The case of a backhoe loader's axial piston pump hangs on an SAE J744 C flange (pilot 127 x 12.7 mm, two 17.5 mm holes 181 mm apart) and holds mineral oil at up to 2 bar absolute; 1,000 are needed a year. Back from the mounting face, it seats a 35 x 52 x 7 mm shaft seal at 1 to 8 mm, a 72 mm bearing cup at 15 to 30 mm, two cradle shells (outside radius 48.5 mm, 19 mm wide, 48.5 mm either side of the shaft) about a cross axis at 84 mm, and an end cover at 180 mm with four M14 screws on a 122 mm square and two 8 mm dowels. The shells push forward with 44 kN of piston thrust, a 112 mm barrel and two stroke pistons reaching 91 mm either side enter from the rear, and a 10 mm hexagon pin is fitted by socket through one side, 83 mm back. The torque limiter then closes that opening, on a flat 92 mm from the shaft's axis, with two M6 screws 46 mm apart. Leakage leaves through either of two 7/8-14 UNF drain ports.

The case has to keep bearing, cradle and cover in line while 44 kN of piston thrust pulls between the cradle and the cover. Spread over about 7,000 mm² of wall, that is some 6 MPa on average, so grey iron GJL-300 is enough.

At 1,000 a year, a pattern and core suit a sand casting. It has draft outside and machining stock on its fits.

The room inside is a lozenge. It is 152 mm wide round the barrel and reaches about 187 mm only where the stroke pistons stand. A round room for those pistons would be that wide everywhere. The rear is fully open, so all the turning parts go in from there.

Both cradle seats are cut as one 97 mm cylinder, which keeps the shells in line. The seats run straight to 0.5 mm past the shells, then end in a 10.5 mm radius. An 18 mm window in the side passes the socket for the pin.

CAD program (build123d, mm):

```python
"""Housing. The mounting face is at z = 0 and the shaft points up, so distances back from that face are negative z."""

from collections import namedtuple
from math import acos, cos, degrees, hypot, radians, sin, sqrt, tan
from build123d import *

X, Y, Z = Vector(1, 0, 0), Vector(0, 1, 0), Vector(0, 0, 1)
DRAFT, BLEND, STOCK, SMALL_STOCK = 1.5, 2, 3, 2
PLAY = 0.03
LEAD_IN, LEAD_IN_L = 1.2, 1.6  # the 20 degree cone that a seal is pushed over: on the diameter, and its length
M6 = (6, 1)
M8F = (8, 1)
M14 = (14, 2)
M16F, M20F, M24F = (16, 1.5), (20, 1.5), (24, 1.5)
SAE4, SAE10 = (11.11, 1.27), (22.23, 1.814)  # 7/16-20 UNF and 7/8-14 UNF ports
PortSeal = namedtuple("PortSeal", "mouth depth angle neck relief inner cord")
PORT_SEALS = {M8F: PortSeal(9.1, 1.6, 12, 6.4, 2, 6.1, 1.6), SAE4: PortSeal(12.45, 2.4, 12, 9.25, 2.4, 8.92, 1.83),
              M16F: PortSeal(17.8, 2.4, 15, 13.8, 3, 13.3, 2.2), M20F: PortSeal(21.8, 2.4, 15, 17.8, 3, 17.3, 2.2),
              SAE10: PortSeal(23.9, 2.5, 15, 19.6, 3.2, 19.18, 2.46), M24F: PortSeal(25.8, 2.4, 15, 21.8, 3, 21.3, 2.2)}
PILOT_D, PILOT_H, MOUNT_PITCH, MOUNT_HOLE = 127, 12.7, 181, 17.5  # SAE J744 C, two bolts
FLANGE_T, FLANGE_R, EAR, EAR_ANGLE = 17, 73, (106.5, 24), -45
RECESS_D, RECESS_Z = 105, 5
NUT_SEAT, NUT_SEAT_X = [(-110, -24.3), (-44.5, -24.3), (-44.5, -15.8), (-110, -15.8)], 48.5  # in y and z: a flat of 31 round each stud
RIB_POCKET, RIB_POCKET_AT = [(-10, -14), (12, -14), (12, 6), (-10, 14)], Vector(64, -72, -143)
JOINT, RIM_R, RIM_T = -180, 102, 17
Corner = namedtuple("Corner", "body neck knee flare radius")
WALL = [Corner((-102.5, 0), (-76, 0), -63, 0, 60),  # over the control piston
        Corner((-98, -27), (-71, -24), -63, 0, 8),
        Corner((-70, -56), (-54, -55), -52, 0, 50),  # the drain's flank
        Corner((-44, -80), (-33, -68), -52, 0, 20),
        Corner((-20, -85), (-13, -70), -48, 2, 20),
        Corner((22, -85), (6, -64), -48, 10, 16),
        Corner((45, -75), (17, -60), -74, 10, 5),  # the ear's rib
        Corner((56, -83), (25, -63), -78, 9, 5),
        Corner((72, -67), (42, -49), -78, 8, 5),
        Corner((73.5, -42.5), (43.5, -41), -74, 6, 4),  # the flank pocket
        Corner((92, -24), (64, -22), -66, 9, 3),
        Corner((99, -23), (72, -20), -63, 5, 4)]
SCREW_BOSS, SCREW_BOSS_Z = {8: (6, 6), 9: (6, 6)}, (-125, -117)  # these corners move over, to widen the rib round a cover screw
SHOULDER_Z, KNEE, COVE_Z = (-88, -40), 8, (-26, -16.5)
MOUTH, FLOOR = (102, 76, 20), (84, 66, 20)  # the room inside: half diagonal, half width, end radius
FLOOR_Z, TAPER_Z, SADDLE_Z, CORED_D = -30, -62, -50, 38
DRAIN_R, DRAIN_Z, SPARE_DRAIN_Z, PAD_Y = 96.5, -114, -60, 92
DRAIN_PAD = [(84, 52, 7), (98, 35, 0)]  # from the rim to the drain; at its foot and top: r, width, and offset for draft
SEAL, SEAL_Z, SEAL_CLIP = (35, 52, 7), -8, (52, 55, 2, 2.15)  # DIN 3760 seat; DIN 472: bore, groove, ring, groove width
THROAT_D, CUP_SHOULDER_D, CUP_Z, CUP_PRESS = 46, 64, -15, 0.05  # cup seats R7
FRONT_BEARING = (35, 72, 18.25, 17, 15)
COVER_SCREWS = [(x, y) for x in (-61, 61) for y in (-61, 61)]
DOWELS = [(82, -40), (-82, 40)]
DOWEL_D = 8
PIVOT = -84
PIN_D = 4
CRADLE_R = 46
RUNNER_Y = 38.5
SHELL_T = 2.5
SHELL_W = 19
SHELL_Y = 48.5
SHELL_PIN_Y = 53.4
SEAT_RUNOUT = 10.5
FEEDBACK_X = 7.5
LIMITER = Vector(0, -108, -78)
FOOT_Y = -PAD_Y - LIMITER.Y
FOOT = [(13, -28), (31, -7), (31, 5), (24, 21)]  # half of its outline in x and z
LIMITER_SCREW_X = 23
WINDOW_Z = -5
WINDOW_D = 18  # passes the socket for the feedback pin at full stroke


def polar(r, angle, z=0):
    return Vector(r * cos(radians(angle)), r * sin(radians(angle)), z)


Holes = namedtuple("Holes", "places along d depth kind pitch threaded profile", defaults=("drill", 0, 0, None))


def tapped(places, along, thread, length, depth=None, kind="drill"):
    return Holes(places, along, thread[0], depth or length + 2 * thread[1], kind, thread[1], length)


def coned(places, along, *profile):
    return Holes(places, along, profile[0][0], profile[-1][1], "cone", profile=profile)


def ports(name, places, along, thread, *sizes):
    seal, core = PORT_SEALS[thread], drill_under(*thread)
    throat = seal.mouth - 2 * seal.depth * tan(radians(seal.angle))
    return {name: tapped(places, along, thread, *sizes),
            f"{name} ring seat": coned(places, along, (seal.mouth, 0), (throat, seal.depth), (core, seal.depth + (throat - core) / 2))}


def drill_under(d, pitch):
    step = 0.05 if d - pitch < 13 else 0.25
    return round(round((d - pitch) / step) * step, 2)


SEAT_Z = PIVOT + CRADLE_R + SHELL_T
MOUNTS = [polar(s * MOUNT_PITCH / 2, EAR_ANGLE) for s in (1, -1)]
DRAIN_WAY = polar(1, 225)
WINDOW = Vector(FEEDBACK_X, FOOT_Y, WINDOW_Z)
HOUSING_HOLES = {
    "cup seat": Holes([(0, 0, FLOOR_Z - 1)], Z, FRONT_BEARING[1] - CUP_PRESS, CUP_Z - FLOOR_Z + 1, "bore"),
    "cage room": Holes([(0, 0, CUP_Z)], Z, CUP_SHOULDER_D, 3, "bore"),
    "mounting holes": Holes(MOUNTS, -Z, MOUNT_HOLE, FLANGE_T + 4),
    "cover screws": tapped([(*p, JOINT) for p in COVER_SCREWS], Z, M14, 27),
    "dowels": Holes([(*p, JOINT) for p in DOWELS], Z, DOWEL_D, 12, "ream"),
    "shell pins": Holes([(0, y, SEAT_Z - 1) for y in (-SHELL_PIN_Y, SHELL_PIN_Y)], Z, PIN_D, 8, "ream"),
    "drain seat": Holes([DRAIN_WAY * (DRAIN_R + 3) + Z * DRAIN_Z], -DRAIN_WAY, 31, 3, "flat"),
    **ports("drain", [DRAIN_WAY * DRAIN_R + Z * DRAIN_Z], -DRAIN_WAY, SAE10, 17, 27),
    **ports("spare drain", [(0, PAD_Y, SPARE_DRAIN_Z)], -Y, SAE10, 21, 25),
    "limiter screws": tapped([LIMITER + (x, FOOT_Y, 0) for x in (-LIMITER_SCREW_X, LIMITER_SCREW_X)], Y, M6, 10.5),
    "feedback window": Holes([LIMITER + WINDOW], Y, WINDOW_D, 18)}


def rod(d, z0, z1, mode=Mode.ADD):
    with Locations((0, 0, (z0 + z1) / 2)):
        Cylinder(d / 2, abs(z1 - z0), mode=mode)


def bore(d, z0, z1):
    rod(d, z0, z1, Mode.SUBTRACT)


def spun(*corners):
    """The solid that a closed line of (diameter, z) sweeps about z."""
    return Solid.revolve(Face(Wire.make_polygon([(d / 2, 0, z) for d, z in corners])), 360, Axis.Z)


def lead_in(d, z, way):
    """(diameter, z) of the cone at the mouth of a bore that runs on from z, up (1) or down (-1)."""
    return [(d + LEAD_IN, z), (d, z + way * LEAD_IN_L)]


def bored(profile):
    add(spun((0, profile[0][1]), *profile, (0, profile[-1][1])), mode=Mode.SUBTRACT)


def drill(holes):
    for h in holes.values():
        d = drill_under(h.d, h.pitch) if h.pitch else h.d
        mouth = [(h.d, 0), (h.d, h.threaded), (d, h.threaded)] if h.pitch else [(d, 0)]
        lead = 0 if max(map(abs, h.along)) > 0.999 or h.pitch else -d / 2
        wall = h.profile or [(h.d, lead), *mouth[1:], (d, h.depth)]
        tool = spun((0, wall[0][1]), *wall, (0, h.depth + 0.3 * d * (h.kind == "drill")))
        add([Plane(p, z_dir=h.along) * tool for p in h.places], mode=Mode.SUBTRACT)


def rims(part, *circles):
    """The round edges of a part at these (diameter, z)."""
    return [e for e in part.edges().filter_by(GeomType.CIRCLE)
            if any(abs(2 * e.radius - d) < 0.01 and (e.arc_center - Z * z).length < 0.01 for d, z in circles)]


def inside_corners(part):
    def hollow(edge, faces):
        a, b = (face.normal_at(edge @ 0.5) for face in (faces[0], faces[-1]))
        return a.get_angle(b) > 20 and part.is_inside(edge @ 0.5 + (a - b).normalized() * 0.2)

    beside = {}
    for face in part.faces():
        for edge in face.edges():
            beside.setdefault(edge, []).append(face)
    return ShapeList(edge for edge, faces in beside.items() if hollow(edge, faces))


def rounded(corners, radius):
    with BuildSketch(mode=Mode.PRIVATE) as outline:
        Polygon(*corners, align=None)
        fillet(outline.vertices(), radius)
    return outline.sketch


def mirrored(quarter):
    half = quarter + [(x, -y) for x, y in reversed(quarter) if y]
    return (half + [(-x, -y) for x, y in half])[::-1]


def drafted(length, width, height):
    """A block about the origin that narrows both ways from its parting plane, z = 0."""
    with BuildPart(mode=Mode.PRIVATE) as block:
        with BuildSketch():
            Rectangle(length, width)
        extrude(amount=height / 2, both=True, taper=DRAFT)
    return block.part


def lozenge(diagonal, half_width, end_radius, grow=0):
    """A section of the room in the housing."""
    reach, y = diagonal + grow * sqrt(2), half_width + grow
    with BuildSketch(mode=Mode.PRIVATE) as outline:
        Polygon(*mirrored([(reach - y, y), (reach, 0)]), align=None)
        corners = outline.vertices().sort_by(Axis.X)
        fillet(corners[1:-1], 20 + grow)
        fillet([v for v in outline.vertices() if abs(v.Y) < 1], end_radius + grow)
    return outline.sketch


def tangent_angle(radius, corner):
    return degrees(acos(corner[0] / hypot(*corner)) + acos(radius / hypot(*corner)))


def lobed(radius, corners):
    """A disc, with tangents out to an ear at each end of x whose corners are (±x, ±y)."""
    x, y = corners
    touch = polar(radius, tangent_angle(radius, corners))
    with BuildSketch(mode=Mode.PRIVATE) as outline:
        with BuildLine():
            for s in (1, -1):
                Polyline((s * touch.X, -s * touch.Y), (s * x, -s * y), (s * x, s * y), touch * s)
                ThreePointArc(touch * s, (0, s * radius), (-s * touch.X, s * touch.Y))
        make_face()
        fillet([v for v in outline.vertices() if abs(v.X) > x - 0.01], 8)
    return outline.sketch


def wall_section(z):
    """The outline of the housing at this height."""
    (z0, z1), half = COVE_Z, []
    cove = ((z - z0) / (z1 - z0)) ** 3 if z0 < z <= z1 else 0
    for k, c in enumerate(WALL):
        past = z - c.knee
        lean = (past if past > KNEE else max(0, past + KNEE) ** 2 / (4 * KNEE)) / (z1 - c.knee)
        place = Vector(c.body) * (1 - lean) + Vector(c.neck) * lean + Vector(c.neck).normalized() * c.flare * cove
        half.append(place + Vector(SCREW_BOSS.get(k, (0, 0))) * (z <= SCREW_BOSS_Z[0]))
    places, arcs = [p * s + Z * z for s in (1, -1) for p in half], []
    for before, place, after, c in zip(places[-1:] + places, places, places[1:] + places, 2 * WALL):
        back, on = (before - place).normalized(), (after - place).normalized()
        reach = c.radius / tan(radians(back.get_angle(on) / 2))
        arcs.append(Edge.make_tangent_arc(place + back * reach, -back, place + on * reach))
    return Wire([edge for arc, following in zip(arcs, arcs[1:] + arcs) for edge in (arc, Edge.make_line(arc @ 1, following @ 0))])


def drain_pad():
    with BuildPart(mode=Mode.PRIVATE) as pad:
        for r, width, offset in DRAIN_PAD:
            with BuildSketch(Plane(DRAIN_WAY * r, x_dir=Z, z_dir=DRAIN_WAY)):
                SlotCenterPoint((JOINT, offset), (DRAIN_Z, offset), width)
        loft()
        fillet(pad.edges().group_by(Axis((0, 0, 0), DRAIN_WAY))[-1], BLEND)
        split(bisect_by=Plane.XY.offset(JOINT))
    return pad.part


def flange_slab():
    return Pos(0, 0, (STOCK - FLANGE_T) / 2) * Rot(90, 0, 0) * drafted(250, FLANGE_T + STOCK + 4, 220)


def housing_slab():
    return Pos(0, 0, (PILOT_H + JOINT) / 2) * Rot(90, 0, 0) * drafted(300, PILOT_H - JOINT + 2 * STOCK + 3, 220)


def housing_rear():
    """From the rim to the shoulder."""
    wide, narrow, pad = *(Face(wall_section(z)) for z in SCREW_BOSS_Z), drain_pad()
    with BuildPart() as rear:
        extrude(wide, SCREW_BOSS_Z[0] - JOINT, dir=-Z)
        loft([wide, narrow])
        extrude(narrow, SHOULDER_Z[0] - SCREW_BOSS_Z[1], dir=Z)
        with PolarLocations(0, 2):
            add(pad)
        fillet([edge for edge in inside_corners(rear.solid()) if abs(edge.center().dot(DRAIN_WAY)) > DRAIN_PAD[0][0]], 2 * BLEND)
        with BuildPart() as rim:
            add(spun((0, JOINT - 8), (2 * RIM_R + 1, JOINT - 8), (2 * RIM_R + 1, JOINT + RIM_T - 3), (160, JOINT + RIM_T + 6), (0, JOINT + RIM_T + 6)))
            fillet(rims(rim, (2 * RIM_R + 1, JOINT + RIM_T - 3)), 4)
            add(housing_slab(), mode=Mode.INTERSECT)
        for s in (1, -1):
            floor = Plane(RIB_POCKET_AT.rotate(Axis.Z, 90 * (1 - s)), x_dir=X * s, z_dir=Y * -s)
            with BuildPart(mode=Mode.SUBTRACT) as pocket:
                extrude(floor * rounded(RIB_POCKET, 3), 14, taper=-10)
                fillet(pocket.edges().group_by(Axis(floor.origin, floor.z_dir))[0], BLEND)
    return rear.part


def housing_casting():
    shoulder, cove = ([wall_section(z0 + (z1 - z0) * k / count) for k in range(count + 1)] for (z0, z1), count in ((SHOULDER_Z, 6), (COVE_Z, 3)))
    run_in = scale(cove[-1], 0.9, about=(0, 0, 100)).wire()  # the slope ends inside the flange's rim
    front = [Solid.make_loft(wires) for wires in (shoulder, [shoulder[-1], cove[0]], cove, [cove[-1], run_in])]
    rear = housing_rear()
    with BuildPart() as casting:
        with BuildSketch():  # mounting flange
            add(lobed(FLANGE_R, EAR), rotation=EAR_ANGLE)
        extrude(amount=30, both=True)
        add(flange_slab(), mode=Mode.INTERSECT)
        rod(PILOT_D + 2 * STOCK, 0, PILOT_H + 8)
        add(housing_slab(), mode=Mode.INTERSECT)
        extrude(Plane.XZ.offset(PAD_Y + STOCK) * Pos(0, LIMITER.Z) * limiter_foot(1), 22, dir=Y, taper=-8)
        with Locations(Plane((0, PAD_Y + STOCK - 12, SPARE_DRAIN_Z), z_dir=Y)):
            Cone(22, 18, 24)
        add(rear.fuse(*front, glue=True))
    return casting.part


def housing_core():
    with BuildPart() as core:
        loft([Pos(0, 0, z) * lozenge(*size) for z, size in ((JOINT - 40, MOUTH), (TAPER_Z, MOUTH), (FLOOR_Z, FLOOR))], ruled=True)
        with BuildPart(mode=Mode.SUBTRACT):  # cradle saddles
            with BuildSketch(Plane.XZ.offset(RUNNER_Y + 1.5)):
                with Locations((0, SADDLE_Z)):
                    Rectangle(84, 30, align=(Align.CENTER, Align.MIN))
                with Locations((0, PIVOT)):
                    Circle(CRADLE_R + SHELL_T - SMALL_STOCK, mode=Mode.SUBTRACT)
            extrude(amount=50)
            mirror(about=Plane.XZ)
        rod(CORED_D, FLOOR_Z, PILOT_H + 35)
    return core.part


def limiter_foot(grow=0):
    half = [(x + grow, z + (grow if z > 0 else -grow)) for x, z in FOOT]
    return rounded(half + [(-x, z) for x, z in reversed(half)], 6)


casting, core = housing_casting(), housing_core()
nut_seat = extrude(Plane.YZ.offset(NUT_SEAT_X) * rounded(NUT_SEAT, 4), 60, dir=X)
with BuildPart() as housing:
    add(casting)
    add(core, mode=Mode.SUBTRACT)
    add(spun((0, JOINT), (240, JOINT), (240, 0), (PILOT_D - PLAY, 0), (PILOT_D - PLAY, PILOT_H - 1), (PILOT_D - 2, PILOT_H),
             (RECESS_D, PILOT_H), (RECESS_D, RECESS_Z), (0, RECESS_Z)), mode=Mode.INTERSECT)
    with Locations((0, PAD_Y + 5, SPARE_DRAIN_Z), (0, -PAD_Y - 5, LIMITER.Z)):
        Box(80, 10, 80, mode=Mode.SUBTRACT)
    with BuildPart(Plane(Z * PIVOT, z_dir=Y), mode=Mode.SUBTRACT) as seats:  # for the cradle shells
        Cylinder(CRADLE_R + SHELL_T, 2 * (SHELL_Y + SEAT_RUNOUT) + SHELL_W + 1)
        fillet(seats.edges().filter_by(GeomType.CIRCLE), SEAT_RUNOUT)
        split(bisect_by=Plane.XY.offset(SADDLE_Z))
    with PolarLocations(0, 2):
        add(nut_seat, mode=Mode.SUBTRACT)
    bore(THROAT_D, FLOOR_Z, 0)
    for z in (RECESS_Z, SEAL_Z + SEAL[2]):
        bored([*lead_in(SEAL[1], z, -1), (SEAL[1], SEAL_Z)])
    bore(SEAL_CLIP[1], SEAL_Z + SEAL[2], SEAL_Z + SEAL[2] + SEAL_CLIP[3])
    drill(HOUSING_HOLES)

result = housing.part
```
